Please design the piece that clamps the outer ring of a motor's rear bearing, so that the shaft has no axial play. It should press with about 1.3 kN and carry nothing else.

Measure forward from the bearing's front face. The bearing is 22 mm outside with 0.3 mm chamfers; its outer ring begins at 18.6 mm diameter, and everything inside that turns or is a soft seal. The aluminium shield round it has an M24 x 0.75 thread from 1.2 to 4.5 mm, and its bearing seat starts 0.3 mm behind the datum. A brake is bolted across the front at 4.5 mm and mustn't be touched. The shaft passes through at 9.9 mm diameter and 4500 rpm. Assembly tightens your piece from the front before the brake goes on. Expect up to 115 °C. The bearing is 7 mm wide, and springs at the motor's front bearing push the shaft, and this bearing with it, rearward against a shoulder of the shield, with at least 55 N even when hot. 2,000 a year.

A ring nut does the job in one piece. It is turned, threaded and parted off from brass bar in one chucking; brass cuts quickly and doesn't gall in an aluminium thread.

It is 4.2 mm long, which leaves 0.3 mm to the brake. The thread runs for 3 mm, four turns. At 5 N m it gives about 5 / (0.16 × 0.024) = 1.3 kN. Medium-strength threadlocker on the thread keeps it from turning back.

That clamp holds only while the motor is cool. From 20 to 115 °C the aluminium grows 7 mm × 11.6e-6 × 95 = 0.008 mm more than the steel ring, while ring, nut and thread give only an estimated 0.004 mm under 1.3 kN. At 115 °C the nut therefore misses the 1.3 kN altogether and leaves the ring about 0.004 mm of play. The springs still hold the ring on its shoulder against a forward pull of 55 N; if the hot shaft must bear a harder pull without play, they have to be chosen to push harder than that pull.

The nose is 22.6 mm across with a recess 19.6 mm wide and 1 mm deep. It therefore presses only on the outer ring, from 19.6 to 21.4 mm diameter, at about 22 MPa, and stays off the seal. The 12 mm bore clears the shaft by 1 mm all round.

There is no room for a hexagon in front, so two 2 mm holes on a 17 mm circle take a pin spanner. Tightening puts 5 N m / 17 mm = 294 N on each pin.

The part in CadQuery (millimetres):

```python
"""Bearing cap. z = 0 is its front face and z points to the rear, so the bearing's front face lies at z = 4.2.

Names that end in _Y are stations behind the motor's mounting face.
"""

from math import cos, radians, sin
import cadquery as cq

EDGE, LEAD_IN = 0.3, 0.5
REAR_BEARING_Y = 104.5
SHIELD_Y = 103
PILOT_L = 4
FACE_Y = SHIELD_Y - PILOT_L
BRAKE_SEAT_Y = FACE_Y + 1  # the floor of the recess that centres the brake
SHIELD_BORE = 19.6
CAP_THREAD = 24
CAP_BORE, CAP_NOSE_D, CAP_NOSE_L, CAP_PIN_PCD, CAP_PIN = 12, 22.6, 1, 17, 2
CAP_GAP = 0.3  # the cap stays clear of the brake in front and of the shield behind
CAP_Y = BRAKE_SEAT_Y + CAP_GAP
CAP_L = REAR_BEARING_Y - CAP_Y


def polar(pcd, angle):
    return (pcd / 2 * cos(radians(angle)), pcd / 2 * sin(radians(angle)))


def pattern(pcd, angles):
    return [polar(pcd, angle) for angle in angles]


CAP_PINS = pattern(CAP_PIN_PCD, (0, 180))


def half_section(points):
    """The half section of a round piece, from (diameter, z) corners."""
    return cq.Workplane("XZ").polyline([(d / 2, z) for d, z in points]).close()


def cap_outside():
    """Corners of the bearing cap from rear to front: nose, thread."""
    start = CAP_L - LEAD_IN
    return [(CAP_NOSE_D - EDGE, CAP_L), (CAP_NOSE_D, CAP_L - EDGE / 2), (CAP_NOSE_D, start),
            (CAP_THREAD, start - (CAP_THREAD - CAP_NOSE_D) / 2), (CAP_THREAD, 0)]


def cap_bore():
    """Corners of its bore from rear to front; the recess clears the bearing's seal."""
    floor = CAP_L - CAP_NOSE_L
    return [(SHIELD_BORE, CAP_L), (SHIELD_BORE, floor), (CAP_BORE, floor), (CAP_BORE, 0)]


cap = (
    half_section([*cap_outside(), *cap_bore()[::-1]])
    .revolve(360, (0, 0), (0, 1))
    .faces("<Z")
    .workplane(origin=(0, 0, 0))
    .pushPoints(CAP_PINS)
    .hole(CAP_PIN)
)

result = cap
```
